Please design the guide for one of the two columns that raise our robot's lift table.

Datum: the column's axis, at the top of the two frame tubes that carry your part. The tubes are 25 mm wide, run 50 mm to either side of the axis, and have M6 threads 22 mm to both sides of its line. The column is 44.9 mm in diameter and runs in two bronze bushes, 50 mm outside and 18 mm long. With the table down, its 64 mm shoulder rests on your part 14 mm above datum. A retaining ring on the column, then 89 mm below datum, must stop it after 25 mm of lift. An M8 proximity sensor looks at the column 38 mm below datum, from the side between the tubes. Above the tubes, a tray leaves an opening 74 mm wide.

If the cart's weight shifts to one side, the column tilts with 126 N m. 400 a year.

The tilting moment asks for bushes far apart in one straight bore. I mill the housing from a 6061 bar: a 64 mm square boss hangs between the tubes, under a flange of 124 × 64 × 14 mm that lies on them.

The boss ends 64 mm below datum, just where the retaining ring arrives after 25 mm. The bushes' middles are then 57 mm apart, so each takes 126/0.057 = 2,200 N, or 2.7 MPa on 45 × 18 mm. Bronze bears that without trouble.

Both seats are one 50 mm bore, cut from below in a single set-up, so they can't be out of line. At the top a 3 mm lip narrows it to 47 mm and stops the upper bush. The thinnest wall is 7 mm.

Four 6.6 mm holes take the M6 screws. A cross hole tapped M8 × 1 leads the sensor to the column. The surface is anodised, with the bore masked.

The part in build123d (millimetres):

```python
"""Pin housing. Its flange lies on two cross members at z = 0, and its boss hangs between them."""

from build123d import *

FRAME_TOP = 264
CROSS_X = (150, 250)
PIN_X = 200
HOUSING_L, HOUSING_W, HOUSING_FLANGE, HOUSING_DROP, HOUSING_R = 124, 64, 14, 64, 3
HOUSING_BOLT_Y = 22
HOUSING_LIP = 3
HOUSING_THROAT_D = 47
COLUMN_BUSH_D = 50
TABLE_SENSOR_Z = 226
CLEAR = {3: 3.4, 4: 4.5, 5: 5.5, 6: 6.6, 8: 9}
UP = (Align.CENTER, Align.CENTER, Align.MIN)
Y = Vector(0, 1, 0)


def facing(point, way):
    """A place at point, with its +Z along way."""
    return Plane(origin=point, z_dir=way).location


def block(length, width, height, r, z=0):
    with BuildPart() as body:
        with BuildSketch(Plane.XY.offset(z)):
            RectangleRounded(length, width, r)
        extrude(amount=height)
    return body.part


def turned(points):
    """A body of revolution about Z through the (radius, z) corners."""
    with BuildPart() as body:
        with BuildSketch(Plane.XZ):
            Polygon(*points, align=None)
        revolve(axis=Axis.Z)
    return body.part


HOUSING_BOLTS = [(x - PIN_X, sy * HOUSING_BOLT_Y) for x in CROSS_X for sy in (1, -1)]

bore, throat, lip = COLUMN_BUSH_D / 2, HOUSING_THROAT_D / 2, HOUSING_FLANGE - HOUSING_LIP
with BuildPart() as housing:
    add(block(HOUSING_L, HOUSING_W, HOUSING_FLANGE, HOUSING_R))
    add(block(HOUSING_W, HOUSING_W, HOUSING_DROP, HOUSING_R, -HOUSING_DROP))
    add(turned([(0, -HOUSING_DROP), (bore + 0.5, -HOUSING_DROP), (bore, 0.5 - HOUSING_DROP), (bore, lip), (throat, lip), (throat, HOUSING_FLANGE - 0.5),
                (throat + 0.5, HOUSING_FLANGE), (0, HOUSING_FLANGE)]), mode=Mode.SUBTRACT)
    with Locations(*HOUSING_BOLTS):
        Hole(CLEAR[6] / 2)
    with Locations(facing((0, 0, TABLE_SENSOR_Z - FRAME_TOP), Y)):
        Cylinder(4, HOUSING_W / 2, align=UP, mode=Mode.SUBTRACT)

result = housing.part
```
